Output shaft of a robot servo: it carries the last gear, turns the arm and drives the position sensor. Heights are from the gear's underside, mm.
- Two ball bearings, bore 6, inner rings 7.4 across: z −6.7 to −3.7 and 7.2 to 10.2.
- A steel gear, 4 wide, 17.2 across, fitted from above at z 0 to 4; 2.16 N m at stall, 2.45 on the highest supply.
- The arm's horn: standard 25-tooth spline, 5.9 across, ending at z 15.5, with an M3 screw. The case top is at z 10.9, and a boss on it round the shaft, with a 6.3 hole, ends at z 11.4.
- Sensor tab from below, 1.58 thick and 3 wide, reaching z −4.7; no play allowed.
- Neighbouring wheels on an axis 11.27 away: 15.3 across at z −3.35 to −2.35, and 14.8 across at z 4.4 to 6.9.
- It turns 300 degrees in grease. 50,000 a year.

Two toothed sections on one shaft would be slow to cut at 50,000 a year, so both are pressed in sintered steel. The journals, slot and thread are then machined, and the shaft is hardened and nickel plated.

The gear seats on a 21-tooth serration, turned down to 10.5 mm, and stops on a 1 mm collar where the teeth keep their full height. At that radius the torque is spread over many teeth, where a plain press fit would rely on friction alone.

The neighbouring wheels leave 3.6 mm of radius below the gear and a little more above it, so the hub is 6.8 mm across and clears the nearer one by 0.2 mm. It also touches only the inner rings of the bearings. Journals are 5.99 mm, and there is 0.15 mm of end float under the upper bearing.

The weakest ring is the spline's root, 5.35 mm round a 3 mm hole: 2.45 N m gives about 90 MPa in shear. The sensor slot is 1.56 mm wide, so the tab pushes in lightly tight.

The part in build123d (millimetres):

```python
"""Output shaft."""

import math
from collections import namedtuple
from build123d import *

LEAD_IN = 0.3
DECK, DECK_T, CEILING = 25.4, 2, 36.3  # floor and roof of the gear chamber
Teeth = namedtuple("Teeth", "module count shift backlash angle", defaults=(0.02, 20))
WHEEL_3_FACE = 2.5
OUTPUT_FACE = 4
PINION_1_L = 3.2
PINION_3_L = 7
FILM, END_FLOAT, WHEEL_GAP = 0.05, 0.15, 0.4  # under each gear, over it, and between output and wheel 3
BUSH_H = 2.3
SPLINE_TEETH, SPLINE_D, SPLINE_ROOT, SPLINE_LAND, SPLINE_L, SPLINE_EDGE = 25, 5.9, 5.35, 0.16, 4.6, 0.4
SHAFT_TOP = 44.6
HORN_THREAD, HORN_SINK = 3, 3.5
SHAFT_KEYS, COLLAR_T = Teeth(0.5, 21, 0), 1  # the serration on which the output gear is pressed, down to a collar
HORN_THREAD_L, HORN_DRILL, HORN_DRILL_L = 5, 2.5, 7
BEARING_BORE = 6
BEARING_W = 3
HUB_D = 6.8
JOURNAL_PLAY = 0.01
SLOT_L = 4.2
SLOT_W = 1.56
SLOT_DEEP = 2.3


def pitch_d(gear):
    return gear.module * gear.count


def tip_d(gear):
    return pitch_d(gear) + 2 * gear.module * (1 + gear.shift)


def root_d(gear):
    return pitch_d(gear) - 2 * gear.module * (1.25 - gear.shift)


def seat_d(pinion):
    """The serration's teeth are turned down to this where they enter the gear."""
    return round(pitch_d(pinion) + 2 * pinion.module * pinion.shift, 1)


UNDER_DECK = DECK - DECK_T
GEAR_1_Z = UNDER_DECK + BUSH_H + FILM
GEAR_3_Z = GEAR_1_Z + PINION_1_L + FILM
GEAR_TOP = GEAR_3_Z + PINION_3_L
OUTPUT_Z = GEAR_TOP - WHEEL_3_FACE - WHEEL_GAP - OUTPUT_FACE
LOW_BEARING_Z = DECK - BEARING_W
JOURNAL_D = BEARING_BORE - JOURNAL_PLAY
SHAFT_L, SHAFT_FOOT = SHAFT_TOP - OUTPUT_Z, LOW_BEARING_Z - OUTPUT_Z  # on the output shaft, heights count from the gear's underside
HUB_TOP, HUB_FOOT = CEILING - END_FLOAT - OUTPUT_Z, DECK - OUTPUT_Z


def level(z):
    return Plane.XY.offset(z)


def polar(radius, angle):
    return radius * math.cos(angle), radius * math.sin(angle)


def half_tooth(gear, radius):
    """Half the angle that an involute tooth takes at this radius."""
    pressure = math.radians(gear.angle)
    thickness = gear.module * (math.pi / 2 + 2 * gear.shift * math.tan(pressure)) - gear.backlash
    roll = math.acos(min(pitch_d(gear) / 2 * math.cos(pressure) / radius, 1))
    return thickness / pitch_d(gear) + math.tan(pressure) - pressure - math.tan(roll) + roll


def tooth_gaps(gear):
    """The gaps between the pressed teeth; a tooth stays on +x."""
    middle, top = math.pi / gear.count, tip_d(gear) / 2 + 0.05 * gear.module
    root = root_d(gear) / 2
    start = max(root, pitch_d(gear) / 2 * math.cos(math.radians(gear.angle)))
    radii = [start + (top - start) * (k / 5) ** 1.5 for k in range(6)]
    with BuildSketch() as gap:
        with BuildLine():
            rims, feet = [], []
            for side in (-1, 1):
                flank = [polar(r, side * (middle - half_tooth(gear, r))) for r in radii]
                feet.append(polar(root, side * (middle - half_tooth(gear, root))))
                rims.append(flank[-1])
                Spline(*flank)
                if start > root:
                    Line(feet[-1], flank[0])
            Line(*feet)
            Polyline(rims[0], (top + gear.module, 0), rims[1])
        make_face()
    with BuildSketch() as gaps:
        with PolarLocations(0, gear.count, start_angle=math.degrees(middle)):
            add(gap.sketch)
    return gaps.sketch


def spline_corners():
    pitch, land = 2 * math.pi / SPLINE_TEETH, SPLINE_LAND / SPLINE_D
    steps = [(SPLINE_D, -land), (SPLINE_D, land), (SPLINE_ROOT, pitch / 2)]
    return [polar(d / 2, k * pitch + angle) for k in range(SPLINE_TEETH) for d, angle in steps]


def turned(*profile):
    """Half section of a round piece, as (diameter, z)."""
    with BuildSketch(Plane.XZ) as section:
        Polygon(*[(d / 2, z) for d, z in profile], align=None)
    return section.sketch


collar, keyed = tip_d(SHAFT_KEYS), seat_d(SHAFT_KEYS)
with BuildPart() as shaft:
    revolve(turned(
        (0, SHAFT_FOOT), (JOURNAL_D - 2 * LEAD_IN, SHAFT_FOOT), (JOURNAL_D, SHAFT_FOOT + LEAD_IN), (JOURNAL_D, HUB_FOOT),
        (HUB_D, HUB_FOOT), (HUB_D, -COLLAR_T), (collar, -COLLAR_T), (collar, 0), (keyed, 0),
        (keyed, OUTPUT_FACE - LEAD_IN), (keyed - 2 * LEAD_IN, OUTPUT_FACE), (HUB_D, OUTPUT_FACE), (HUB_D, HUB_TOP),
        (JOURNAL_D, HUB_TOP), (JOURNAL_D, SHAFT_L - SPLINE_EDGE), (JOURNAL_D - 2 * SPLINE_EDGE, SHAFT_L), (0, SHAFT_L)), Axis.Z)
    extrude(level(-COLLAR_T) * tooth_gaps(SHAFT_KEYS), COLLAR_T + OUTPUT_FACE, mode=Mode.SUBTRACT)
    with BuildSketch(level(SHAFT_L - SPLINE_L)):
        Circle(HUB_D / 2)
        Polygon(*spline_corners(), align=None, mode=Mode.SUBTRACT)
    extrude(amount=SPLINE_L, mode=Mode.SUBTRACT)
    with Locations((0, 0, SHAFT_L)):
        CounterSinkHole(HORN_THREAD / 2, HORN_SINK / 2, HORN_THREAD_L, 90)
        Hole(HORN_DRILL / 2, HORN_DRILL_L)
    # Slot for the sensor's tab
    with BuildSketch(level(SHAFT_FOOT)):
        SlotOverall(SLOT_L, SLOT_W)
    extrude(amount=SLOT_DEEP, mode=Mode.SUBTRACT)
    chamfer(shaft.faces().sort_by(Axis.Z)[0].inner_wires()[0].edges(), LEAD_IN)

result = shaft.part
```
